Inside each of a toy truck's shocks a rod slides in a plastic tube and carries the lower foot. Measure s down the shock from the tube's lower end, at ride height.

- Guide hole in the tube: 2.15 mm, from s = -5 to 0.
- Bore above it: 4.0 mm at the guide, widening to 4.4 mm. A cross screw blocks it at s = -23.
- Foot: top face at s = 6.5, with a 1.95 mm hole 6.5 mm deep. Rod and foot must never part.
- Travel: the shock closes by 6.5 mm, until the foot meets the tube. The rod must stop it after opening by 2 mm.
- Load: a pull of 20 N when the truck is snatched up with its axle hanging. The spring acts on the foot, not on the rod.
- Wet grass and puddles.
- Needed: 240,000 a year.

A nail does this job: a head that stops and a shank that slides. At 240,000 a year it is headed cold from C10C wire in one stroke and nickel plated against the damp. Turning would cut away most of a 3.8 mm bar for a 2 mm shank.

The shank is 2 mm, with 0.15 mm of play in the guide. The underside of the head sits at s = -7, which is 2 mm above the guide, so it sets the opening stop. The head is 3.8 mm across and passes the narrowest bore. When the shock closes it rises by 6.5 mm and stays well below the cross screw.

The lower end is knurled for 5 mm and pressed into the foot's hole, and a 0.3 mm chamfer leads it in. Strength is no issue: 20 N on 3.1 mm² is 6 MPa.

CAD program (CadQuery, mm):

```python
"""Shock rod. z runs down the shock from its top eye, 35.5 mm above the tube's lower end: z = s + 35.5. The knurl is not drawn."""

import cadquery as cq

LEAD_IN = 0.3
SAG = 2
ROD_D = 2
ROD_HEAD_D = 3.8
ROD_HEAD_H = 1.2
GUIDE_S = 30.5
ROD_END = 48.5


def rod_profile():
    under, head, r = GUIDE_S - SAG, ROD_HEAD_D / 2, ROD_D / 2
    top = under - ROD_HEAD_H
    return [(0, top), (head - LEAD_IN, top), (head, top + LEAD_IN), (head, under), (r, under), (r, ROD_END - LEAD_IN), (r - LEAD_IN, ROD_END), (0, ROD_END)]


rod = cq.Workplane("XZ").polyline(rod_profile()).close().revolve(360, (0, 0), (0, 1))

result = rod
```
